In a three-axis camera gimbal, this arm hangs from the pan motor and carries the roll motor. Datum: the point where the upright pan axis and the level roll axis cross.

- Pan motor: turning face 116 mm above the datum, looking down.
- Roll motor: fixed face 86 mm behind the datum, looking backward.
- Both motors are 39 mm across, with three M2.5 threads on an 11 mm radius and leads through the middle.
- Two flat leads, 2 mm thick, run from motor to motor and must not flap or chafe. They end at a slip ring in each motor, so they never need to move in the arm.
- Camera and roll parts weigh about 0.8 kg, and reach up to 88 mm above the roll axis as they swing. Knocks reach 3 g.
- A round cap with a 32.5 mm spigot, 7 mm high, closes the arm under the pan motor; its rim, 2 mm thick, lies against the arm from below. It takes four 2.2 mm screws from the side.
- Any flexing blurs the picture. 50 a year.

Stiffness sizes this arm. At 3 g the load is 24 N, about 110 mm from the upright leg. That is 2.6 N m over some 520 mm³, or 5 MPa, so strength is no concern. The bend counts: over 110 mm of leg, with 3,100 mm⁴ and 69,000 MPa, it is 2,600 × 110 / (69,000 × 3,100) = 0.0013 rad, and the level beam adds half as much. The camera tips by 0.11° in the worst knock and by 0.04° at 1 g, so a hard knock can still blur a picture. I mill it in one piece from 6061, so no joint can give.

The beam is 22 × 12 mm, running back from the pan motor and down to the roll motor, with 18 mm radii at the bend. It widens to a 39 mm round seat at each motor, blended by 6.2 mm. Behind each motor a 4 mm web takes the screws, with an 8 mm hole for the leads.

Under the pan motor a hub 24 mm high, bored to 33 mm, takes the cap. Its underside is 92 mm above the roll axis and the cap's rim 90 mm, which leaves 2 mm over the swinging camera. Four 2.4 mm holes pass the cap's screws.

A groove 5 mm wide and deep along one side takes the leads. It doesn't hold them by itself: they are bedded in silicone, in the groove and in the holes at its ends, so that they neither flap nor chafe on an edge. Anodising finishes it.

CAD program (FreeCAD, mm):

```python
"""Pan arm. From a hub under the pan motor back and down to the roll motor."""

import math
import FreeCAD as App
import Part
from FreeCAD import Vector

CLEAR = {2.2: 2.4, 2.5: 2.9, 3: 3.4, 4: 4.5, 5: 5.3, 6: 6.6, 8: 8.4}
PLATE_T = 2
BELLY_Z = 438
GIMBAL_Z = 255
DAMPER_H = 30
GIMBAL_PLATE_Z = BELLY_Z - DAMPER_H - PLATE_T
GIMBAL_HOUSING_H = 17
GIMBAL_MOTOR_D, GIMBAL_MOTOR_H, GIMBAL_MOTOR_SCREW_R, GIMBAL_WAY, GIMBAL_WEB = 39, 18, 11, 8, 4
PAN_TOP = GIMBAL_PLATE_Z - GIMBAL_HOUSING_H - GIMBAL_Z  # the pan motor's fixed face
ROLL_BACK = -86
PAN_HUB_H = 24
PAN_HUB_BORE = 33
COVER_SCREW_UP = 3.5
GIMBAL_BEAM = (22, 12)
GROOVE_W, GROOVE_DEPTH, GROOVE_BEND, GIMBAL_BLEND = 5, 5, 18, 6.2  # the leads lie in a groove along the arm


def sin(a):
    return math.sin(math.radians(a))


def cos(a):
    return math.cos(math.radians(a))


def polar(r, a):
    return r * cos(a), r * sin(a)


def ring_of(r, count, start=0):
    return [polar(r, start + 360 * k / count) for k in range(count)]


def rod(d, start, way, length):
    """A cylinder from a point along a way."""
    return Part.makeCylinder(d / 2, length, start, way)


def near(edges, *points):
    """The edge nearest to each point."""
    return [min(edges, key=lambda e: (e.CenterOfMass - p).Length) for p in points]


def outline(*runs):
    """A face within runs of points: two points make a line, three an arc."""
    edges = [(Part.LineSegment if len(run) == 2 else Part.Arc)(*run).toShape() for run in runs]
    return Part.Face(Part.Wire(edges))


UP = Vector(0, 0, 1)
DOWN = Vector(0, 0, -1)
OUT = Vector(1, 0, 0)
BACK = Vector(-1, 0, 0)
LEFT = Vector(0, 1, 0)
MOTOR_HOLES = ring_of(GIMBAL_MOTOR_SCREW_R, 3, 90)
COVER_SCREW_WAYS = (45, 135, 225, 315)


def motor_seat(origin, x_dir, z_dir):
    """Screw holes and the cable way through a web that a gimbal motor lies on; the web lies on the +z_dir side."""
    y_dir = z_dir.cross(x_dir)
    holes = [rod(GIMBAL_WAY, origin, z_dir, GIMBAL_WEB)]
    for x, y in MOTOR_HOLES:
        holes.append(rod(CLEAR[2.5], origin + x_dir * x + y_dir * y, z_dir, GIMBAL_WEB))
    return holes


def paddle(origin, x_dir, z_dir):
    """A motor's round seat, blended into a beam that runs along x_dir."""
    r, half = GIMBAL_MOTOR_D / 2, GIMBAL_BEAM[0] / 2
    y_dir = z_dir.cross(x_dir)

    def at(x, y):
        return origin + x_dir * x + y_dir * y

    end = r + 2 * GIMBAL_BLEND
    # the blend's centre, and its angle seen from the seat's centre
    blend_y = half + GIMBAL_BLEND
    blend_x = math.sqrt((r + GIMBAL_BLEND) ** 2 - blend_y ** 2)
    a = math.degrees(math.atan2(blend_y, blend_x))
    seat_x, seat_y = polar(r, a)
    mid_x = blend_x + GIMBAL_BLEND * cos(225 + a / 2)
    mid_y = blend_y + GIMBAL_BLEND * sin(225 + a / 2)
    return outline(
        (at(end, -half), at(end, half)),
        (at(end, half), at(blend_x, half)),
        (at(blend_x, half), at(mid_x, mid_y), at(seat_x, seat_y)),
        (at(seat_x, seat_y), at(-r, 0), at(seat_x, -seat_y)),
        (at(seat_x, -seat_y), at(mid_x, -mid_y), at(blend_x, -half)),
        (at(blend_x, -half), at(end, -half)),
    )


def cable_groove(start, corner, end, y):
    """The outline of a groove that runs back from the start, bends at the corner and runs down to the end."""
    w = GROOVE_W / 2
    bend_x, bend_z = corner[0] + GROOVE_BEND, corner[1] - GROOVE_BEND
    outer, inner = GROOVE_BEND + w, GROOVE_BEND - w

    def at(x, z):
        return Vector(x, y, z)

    def on_bend(r, a):
        return at(bend_x + r * cos(a), bend_z + r * sin(a))

    return outline(
        (at(start[0], start[1] + w), on_bend(outer, 90)),
        (on_bend(outer, 90), on_bend(outer, 135), on_bend(outer, 180)),
        (on_bend(outer, 180), at(end[0] - w, end[1])),
        (at(end[0] - w, end[1]), at(end[0], end[1] - w), at(end[0] + w, end[1])),
        (at(end[0] + w, end[1]), on_bend(inner, 180)),
        (on_bend(inner, 180), on_bend(inner, 135), on_bend(inner, 90)),
        (on_bend(inner, 90), at(start[0], start[1] - w)),
        (at(start[0], start[1] - w), at(start[0] + w, start[1]), at(start[0], start[1] + w)),
    )


PAN_FACE = PAN_TOP - GIMBAL_MOTOR_H
GROOVE_IN, GROOVE_FLOOR = GIMBAL_WEB + GROOVE_W / 2, GIMBAL_BEAM[0] / 2 - GROOVE_DEPTH  # from a motor's face, and from the beam's middle
PAN_GROOVE = ((-8, PAN_FACE - GROOVE_IN), (ROLL_BACK - GROOVE_IN, PAN_FACE - GROOVE_IN), (ROLL_BACK - GROOVE_IN, 8))
SEAT_POCKET = 29
COVER_SCREW_Z = PAN_FACE - PAN_HUB_H + COVER_SCREW_UP

half, t = GIMBAL_BEAM[0] / 2, GIMBAL_BEAM[1]
back, low = ROLL_BACK - t, PAN_FACE - t

corners = [(0, PAN_FACE), (back, PAN_FACE), (back, 0), (ROLL_BACK, 0), (ROLL_BACK, low), (0, low), (0, PAN_FACE)]
side = Part.Face(Part.makePolygon([Vector(x, -half, z) for x, z in corners])).extrude(LEFT * (2 * half))
side = side.makeFillet(GROOVE_BEND, near(side.Edges, Vector(back, 0, PAN_FACE), Vector(ROLL_BACK, 0, low)))

pan_paddle = paddle(Vector(0, 0, low), BACK, UP).extrude(UP * t)
roll_paddle = paddle(Vector(back, 0, 0), UP, OUT).extrude(OUT * t)
hub = rod(GIMBAL_MOTOR_D, Vector(0, 0, PAN_FACE), DOWN, PAN_HUB_H)
arm = hub.multiFuse([pan_paddle, side, roll_paddle]).removeSplitter()

arm = arm.cut(rod(PAN_HUB_BORE, Vector(0, 0, PAN_FACE - GIMBAL_WEB), DOWN, PAN_HUB_H))
arm = arm.cut(rod(SEAT_POCKET, Vector(ROLL_BACK - GIMBAL_WEB, 0, 0), BACK, t))
groove = cable_groove(*PAN_GROOVE, GROOVE_FLOOR).extrude(LEFT * GIMBAL_MOTOR_D)
arm = arm.cut(groove).removeSplitter()

holes = motor_seat(Vector(0, 0, PAN_FACE), OUT, DOWN)
holes += motor_seat(Vector(ROLL_BACK, 0, 0), LEFT, BACK)
for a in COVER_SCREW_WAYS:
    holes.append(rod(CLEAR[2.2], Vector(0, 0, COVER_SCREW_Z), Vector(*polar(1, a), 0), GIMBAL_MOTOR_D / 2 + 1))
for hole in holes:
    arm = arm.cut(hole)

result = arm
Part.show(result)
```
